Two of these rails, 240 a year, form the lower sides of a sprayer's welded frame and carry the deck with its drive train. Each fills the 810 mm between the front face of a 60 mm square rear post, taken as zero, and the rear face of the hitch beam; a cross tube meets its inner side at 400 mm, and at 600 mm an outrigger on its outer side holds a parking leg 234.5 mm from the rail's axis. With a full tank on uneven ground that leg can push up with 7 kN, and the frame stands outdoors in wet and mud.

The parking leg sets the size, as it both bends and twists the rail. Taken as a beam on two supports, the rail sees 7 kN × 0.6 × 0.21 / 0.81 = 1.1 kN m of bending. The leg's offset adds 7 kN × 0.2345 m = 1.6 kN m of torsion. An open channel would be weak in torsion, so I use square hollow section.

At 60 × 60 × 5 mm in S355 the bending stress is 62 MPa and the shear 54 MPa, together about 110 MPa against a yield of 355. The 60 mm width also matches the rear post, so the faces run flush.

The rail is sawn square to 810 mm. Both ends are closed by the tubes they are welded to, so a 6 mm hole in the underside, 40 mm from the rear end, lets the hot air out during welding.

The part in build123d (millimetres):

```python
"""Side rail. Its length runs forward along z from the rear post's face at z = 0; -y is the underside."""

from collections import namedtuple
from build123d import *

X, Y, Z = Vector(1, 0, 0), Vector(0, 1, 0), Vector(0, 0, 1)
CUT = Mode.SUBTRACT
Section = namedtuple("Section", "w h wall r")
Tube = namedtuple("Tube", "section length bores", defaults=[()])
Bore = namedtuple("Bore", "at along d depth pitch thread", defaults=[0, 0])
M6 = (6, 1)
M8 = (8, 1.25)
G14 = (13.16, 1.337)
CLEAR = {4: 4.5, 5: 5.5, 6: 6.6, 8: 9, 10: 11, 12: 13.5}
WELD_NUT = {6: (11, 5, 8), 8: (14, 6.5, 10.5)}  # DIN 929: across flats, height, hole for the collar
VENT_D = 6
FRAME_TUBE, BEAM_TUBE, POST_TUBE = Section(60, 60, 5, 7.5), Section(100, 100, 8, 12), Section(40, 60, 4, 6)
BAR_TUBE, SLEEVE_TUBE, CORNER_TUBE = Section(40, 40, 4, 5), Section(50, 50, 4, 6), Section(60, 60, 8, 12)
WIRE_TUBE, HEADER_TUBE = Section(60, 20, 2, 3), Section(60, 60, 6, 8)
RAIL_X = 350
TOP_Z = 785
REAR_Y = 60
FRONT_Y = 950
HALF, BEAM_HALF = FRAME_TUBE.w / 2, BEAM_TUBE.w / 2
SIDE_X, FRAME_TOP, POST_FOOT = RAIL_X + HALF, TOP_Z + HALF, 280
HITCH_Z, TOP_BEAM_Z, HITCH_BEAM_L = 400, FRAME_TOP - BEAM_HALF, 1130
BEARER_YS = (280, 790)
BEARER_L = 1180
GUARD_BOLT_ZS = (500, 670)
FRONT_BOLT_ZS = (490, 680)
TOP_GUARDS = {"Rear": (REAR_Y + HALF, BEARER_YS[0] - HALF), "Front": (BEARER_YS[1] + HALF, FRONT_Y - BEAM_HALF)}
TOP_BOLT_YS = {name: (start + 18, end - 18) for name, (start, end) in TOP_GUARDS.items()}
LEG_X = 584.5
LEG_ZS = (206, 960)
SLEEVE_ZS = (335, 525)
LEG_PIN_Z = 470
LEG_DROP = 180
LEG_SETTINGS = (-LEG_DROP, -LEG_DROP / 2, 0)
LEG_PIN_HOLE = 12.2
LEG_STOP_D = 8
REAR_LEG_L, REAR_PIN_Z, REAR_STOP_Z = 420, 320, 300
REAR_SETTINGS = (*[drop + LEG_ZS[0] - POST_FOOT for drop in LEG_SETTINGS[:2]], 0)
TANK_W = 1080
BAND_T = 3
STUD_X = TANK_W / 2 + BAND_T + M8[0] / 2
MOUNT_X = 52
MOUNT_ZS = (TOP_Z, 1036)
MOUNT_D = 24
SOCKET_XS = (8, 330)
SET_SCREW_XS = (125, 175)
STOP_X = 290
GREASE_X = 250
NOZZLE_PITCH = 127
LEAD_RISE = 30
LEAD_HOLE = 5
SPLICE_HOLE = 25  # in the wireway's front, opposite each lead
STUB_D = 32
STUB_STEP = 5
TONGUE = (-62, 40)
UPPER_FIRST = 83
BOTTOM_FIRST = -511
Bar = namedtuple("Bar", "nozzles tube stubs straps brackets valve pipe wireway shield")
BARS = {
    "Middle": Bar(7, (-66, 796), (15, 255, 715), (225, 495, 745), (137, 452, 662), 85, (45, 755), (-45, 820), (-70, 810, 238)),
    "Upper": Bar(7, (TONGUE[1] - UPPER_FIRST, 786), (55,), (62, 388, 733), (137, 347, 557), 85, (45, 755), (-45, 820), (-40, 810, 203)),
    "Bottom": Bar(4, (-34, -BOTTOM_FIRST - TONGUE[1]), (305,), (2, 388), (72, 282), 20, (-20, 375), (-45, 435), (-45, 455, 198)),
}
PORT_BORE = 42
HEADER_L = 150
RELIEF_AT = 75
BOX_EAR_X = 119
SUPPLY_AT = (480, TOP_Z)
GAUGE_X = -220


def wall_hole(section, z, way, d, pitch=0, across=0):
    """A hole through the wall of a tube that faces way."""
    half = section.w / 2 if abs(way.X) else section.h / 2
    return Bore(way * half + Z.cross(way) * across + Z * z, -way, d, section.wall + 1, pitch)


def cross_hole(section, z, d, way=Y):
    """A hole through both walls of a tube."""
    width = section.w if abs(way.X) else section.h
    return Bore(way * width / 2 + Z * z, -way, d, width + 1)


def manifold_tube(bar, hand):
    """hand is 1 for the right boom and -1 for the left; the rear face is the tube's -y."""
    start, end = bar.tube
    ports = [wall_hole(BAR_TUBE, k * NOZZLE_PITCH - start, X * hand, *G14) for k in range(bar.nozzles)]
    return Tube(BAR_TUBE, end - start, ports + [wall_hole(BAR_TUBE, z - start, -Y, STUB_D - STUB_STEP) for z in bar.stubs])


def wireway_tube(bar):
    start, end = bar.wireway
    return Tube(WIRE_TUBE, end - start, [wall_hole(WIRE_TUBE, k * NOZZLE_PITCH + LEAD_RISE - start, way, d)
                                         for way, d in ((-Y, LEAD_HOLE), (Y, SPLICE_HOLE)) for k in range(bar.nozzles)])


def vent(section, z=40):
    return wall_hole(section, z, -Y, VENT_D)


CROSS_L, RAIL_L = 2 * (RAIL_X - HALF), FRONT_Y - BEAM_HALF - REAR_Y - HALF
FRONT_POST_Z = HITCH_Z + BEAM_HALF
LEG_STOP_Z = SLEEVE_ZS[1] + LEG_DROP + LEG_STOP_D / 2
GAUGE_BOLT_XS = (GAUGE_X - 70, GAUGE_X + 70)
SUPPLY_EARS = [(SUPPLY_AT[0] + s * BOX_EAR_X, SUPPLY_AT[1]) for s in (-1, 1)]
TUBES = {
    "Side rail": Tube(FRAME_TUBE, RAIL_L, [vent(FRAME_TUBE)]),
    "Top rail": Tube(FRAME_TUBE, RAIL_L,
                     [*[wall_hole(FRAME_TUBE, y - REAR_Y - HALF, Y, *M6) for ys in TOP_BOLT_YS.values() for y in ys],
                      *[wall_hole(FRAME_TUBE, y - REAR_Y - HALF, w, *M6) for y, _ in SUPPLY_EARS for w in (X, -X)]]),
    "Cross tube": Tube(FRAME_TUBE, CROSS_L, [vent(FRAME_TUBE)]),
    "Top cross tube": Tube(FRAME_TUBE, CROSS_L, [cross_hole(FRAME_TUBE, CROSS_L / 2 + s * MOUNT_X, MOUNT_D + 0.2) for s in (-1, 1)]),
    "Rear post": Tube(CORNER_TUBE, FRAME_TOP - POST_FOOT,
                      [*[wall_hole(CORNER_TUBE, z - POST_FOOT, w, *M6) for z in GUARD_BOLT_ZS for w in (X, -X)],
                       cross_hole(CORNER_TUBE, REAR_PIN_Z - POST_FOOT, LEG_PIN_HOLE, X),
                       wall_hole(CORNER_TUBE, REAR_STOP_Z - POST_FOOT, Y, *M8)]),
    "Front post": Tube(CORNER_TUBE, TOP_BEAM_Z - BEAM_HALF - FRONT_POST_Z,
                       [wall_hole(CORNER_TUBE, z - FRONT_POST_Z, w, *M6)
                        for zs, w in ((GUARD_BOLT_ZS, X), (GUARD_BOLT_ZS, -X), (FRONT_BOLT_ZS, Y)) for z in zs]),
    "Hitch beam": Tube(BEAM_TUBE, HITCH_BEAM_L),
    "Top beam": Tube(BEAM_TUBE, 2 * SIDE_X, [wall_hole(BEAM_TUBE, SIDE_X + x, Y, *M6) for x in GAUGE_BOLT_XS]),
    "Tank bearer": Tube(FRAME_TUBE, BEARER_L, [cross_hole(FRAME_TUBE, BEARER_L / 2 + s * STUD_X, CLEAR[8]) for s in (-1, 1)]),
    "Tray rail": Tube(FRAME_TUBE, BEARER_YS[1] - BEARER_YS[0] - FRAME_TUBE.w, [wall_hole(FRAME_TUBE, 40, X, VENT_D)]),
    "Boom post": Tube(POST_TUBE, 255, [cross_hole(POST_TUBE, MOUNT_ZS[1] - FRAME_TOP, MOUNT_D + 0.2)]),
    "Outrigger": Tube(POST_TUBE, LEG_X - SLEEVE_TUBE.w / 2 - SIDE_X, [vent(POST_TUBE)]),
    "Leg sleeve": Tube(SLEEVE_TUBE, SLEEVE_ZS[1] - SLEEVE_ZS[0], [cross_hole(SLEEVE_TUBE, LEG_PIN_Z - SLEEVE_ZS[0], LEG_PIN_HOLE)]),
    "Parking leg": Tube(BAR_TUBE, LEG_ZS[1] - LEG_ZS[0],
                        [*[cross_hole(BAR_TUBE, LEG_PIN_Z - LEG_ZS[0] - s, LEG_PIN_HOLE) for s in LEG_SETTINGS],
                         cross_hole(BAR_TUBE, LEG_STOP_Z - LEG_ZS[0], LEG_STOP_D)]),
    "Rear leg": Tube(BAR_TUBE, REAR_LEG_L, [cross_hole(BAR_TUBE, REAR_PIN_Z - POST_FOOT - s, LEG_PIN_HOLE) for s in REAR_SETTINGS]),
    "Socket": Tube(SLEEVE_TUBE, SOCKET_XS[1] - SOCKET_XS[0],
                   [*[wall_hole(SLEEVE_TUBE, x - SOCKET_XS[0], X, CLEAR[10]) for x in SET_SCREW_XS],
                    wall_hole(SLEEVE_TUBE, STOP_X - SOCKET_XS[0], X, WELD_NUT[8][2]),
                    *[wall_hole(SLEEVE_TUBE, GREASE_X - SOCKET_XS[0], w, *M6) for w in (Y, -Y)]]),
    "Air header": Tube(HEADER_TUBE, HEADER_L,
                       [wall_hole(HEADER_TUBE, HEADER_L / 2, Y, PORT_BORE), wall_hole(HEADER_TUBE, RELIEF_AT, -X, 28)]),
    "Long wireway": wireway_tube(BARS["Middle"]),
    "Short wireway": wireway_tube(BARS["Bottom"]),
    **{f"{name} manifold {side}": manifold_tube(bar, hand) for name, bar in BARS.items() for side, hand in (("right", 1), ("left", -1))},
}


def rod(d, a, b, mode=Mode.ADD, d_end=None):
    """A cylinder, or with d_end a cone, from point a to point b."""
    a, b = Vector(a), Vector(b)
    foot = (Align.CENTER, Align.CENTER, Align.MIN)
    with Locations(Plane(a, z_dir=b - a)):
        if d_end is None:
            Cylinder(d / 2, (b - a).length, align=foot, mode=mode)
        else:
            Cone(d / 2, d_end / 2, (b - a).length, align=foot, mode=mode)


def tap_drill(d, pitch):
    return round(d - pitch, 1)


def drill(bores):
    for bore in bores:
        start, way = Vector(bore.at), Vector(bore.along)
        rod(bore.d, start - way, start + way * (bore.thread or bore.depth), CUT)
        if bore.thread:
            core, floor = tap_drill(bore.d, bore.pitch), start + way * bore.depth
            rod(core, start, floor, CUT)
            rod(core, floor, floor + way * 0.3 * core, CUT, 0)


tube = TUBES["Side rail"]

w, h, wall, r = tube.section
with BuildPart() as piece:
    with BuildSketch():
        RectangleRounded(w, h, r)
        RectangleRounded(w - 2 * wall, h - 2 * wall, r - wall, mode=CUT)
    extrude(amount=tube.length)
    drill(tube.bores)

result = piece.part
```
